A survey boat's forward-looking camera needs a weatherproof housing on a foredeck that rises aft at 18 degrees. From the housing's lower front edge on the centre line, four M4 screws come up through the deck 22 and 100 mm up the slope and 50 mm to each side, the cable comes through 86 mm up, and a 3 mm sponge gasket under the rim must be squeezed to 2 mm and no further; a window 124 by 46 by 2 mm sits upright in front, centred 50 mm up, and the camera behind it is 32 mm square and 35 mm long over its lens, with two M3 screws 42 mm apart and a plug at its back. The roof carries a 0.2 kg action camera on a foot 50 by 56 mm, centred 33 mm aft, in rain and sun, and 100 housings are needed a year.

One hundred a year do not repay a mould, and the housing needs an inner web and bosses, so it is printed in PA12 powder, then sealed and painted.

The sole slopes at 18 degrees to follow the deck. Side walls and roof are 2 mm thick and the front is 4 mm, because it holds a 2 mm recess for the window with 0.3 mm of play all round. The opening behind is 116 by 38 mm, so the camera passes through it before the window goes in.

A 5 mm web stands 42 mm back. The 35 mm camera on its front then ends 5 mm behind the pane. A 20 mm hole in the web lets the plug through.

The four screw bosses reach 2 mm below the sole. They touch the deck when the gasket is squeezed to 2 mm, so the screws cannot crush it. Their 5 mm holes take M4 threaded inserts 6 mm long, and the web's two 4 mm holes take M3 inserts 4 mm long, all set hot. A 104 by 80 mm opening in the sole lets out powder and brings in the cable. The roof stays flat for about 76 mm, enough for the action camera's foot.

The model, in CadQuery:

```python
"""Camera pod."""

import math
import cadquery as cq

RAMP_ANGLE = 18
POD_W = 138
POD_H = 84
POD_L = 126
WINDOW_W, WINDOW_H, WINDOW_Z, CAMERA_WEB = 124, 46, 50, 42
POD_SCREWS = [(u, y) for u in (22, 100) for y in (-50, 50)]
POD_SOLE, POD_OPENING, POD_STOP = 132, (104, 80), 4.5
SQUEEZED = 2
SIDES = (-1, 1)  # port, starboard


def tan(degrees):
    return math.tan(math.radians(degrees))


def on_ramp(body):
    """Tilts a body from the XY plane onto the ramp."""
    return body.rotate((0, 0, 0), (0, 1, 0), -RAMP_ANGLE)


def cylinders(places, d, z, height):
    """Upright cylinders that start at z."""
    return cq.Workplane("XY", origin=(0, 0, z)).pushPoints(places).circle(d / 2).extrude(height)


wall = 2
rise = POD_L * tan(RAMP_ANGLE)

# the edges of the sole all stay sharp; its side edges are centred below z = 30
pod = (
    cq.Workplane("XZ")
    .polyline([(0, 0), (POD_L, rise), (POD_L - 12, POD_H), (0, POD_H)])
    .close()
    .extrude(POD_W / 2, both=True)
    .edges(cq.selectors.NearestToPointSelector((POD_L - 12, 0, POD_H)))
    .fillet(42)
    .edges()
    .filter(lambda e: e.Center().z > 30 and (abs(e.Center().y) > 1 or e.Center().x < 1))
    .fillet(6)
)
room = (
    cq.Workplane("XZ")
    .polyline([(4, 4), (POD_L - 2.6, rise + 1.8), (POD_L - 13.5, POD_H - wall), (4, POD_H - wall)])
    .close()
    .extrude(POD_W / 2 - wall, both=True)
    .edges(cq.selectors.NearestToPointSelector((POD_L - 13.5, 0, POD_H - wall)))
    .fillet(40)
    .edges()
    .filter(lambda e: e.Center().z > 30 and abs(e.Center().y) > 1)
    .fillet(6 - wall)
)
pod = pod.cut(room)

opening = (
    cq.Workplane("XY", origin=(POD_SOLE / 2, 0, 0))
    .rect(*POD_OPENING)
    .extrude(4)
    .edges("|Z")
    .fillet(6)
)
pod = pod.cut(on_ramp(opening))

web = (
    cq.Workplane("XY", origin=(CAMERA_WEB, 0, WINDOW_Z - 14))
    .box(5, 52, POD_H - 1 - (WINDOW_Z - 14), centered=(False, True, False))
)
pod = pod.union(web)

for z, radius in ((1, 6), (-SQUEEZED, POD_STOP)):  # the bosses reach below the sole, inside the gasket's band, and limit its squeeze
    pod = pod.union(on_ramp(cylinders(POD_SCREWS, 2 * radius, z, 10)))
pod = pod.cut(on_ramp(cylinders(POD_SCREWS, 5, -SQUEEZED, 11)))

for lap, depth in ((-0.3, 2), (4, 6)):
    window = (
        cq.Workplane("YZ", origin=(0, 0, WINDOW_Z))
        .rect(WINDOW_W - 2 * lap, WINDOW_H - 2 * lap)
        .extrude(depth)
        .edges("|X")
        .fillet(2)
    )
    pod = pod.cut(window)

camera = cq.Workplane("YZ", origin=(CAMERA_WEB, 0, WINDOW_Z))
pod = pod.cut(camera.pushPoints([(side * 21, 0) for side in SIDES]).circle(4 / 2).extrude(6))
pod = pod.cut(camera.circle(20 / 2).extrude(6))

result = pod
```
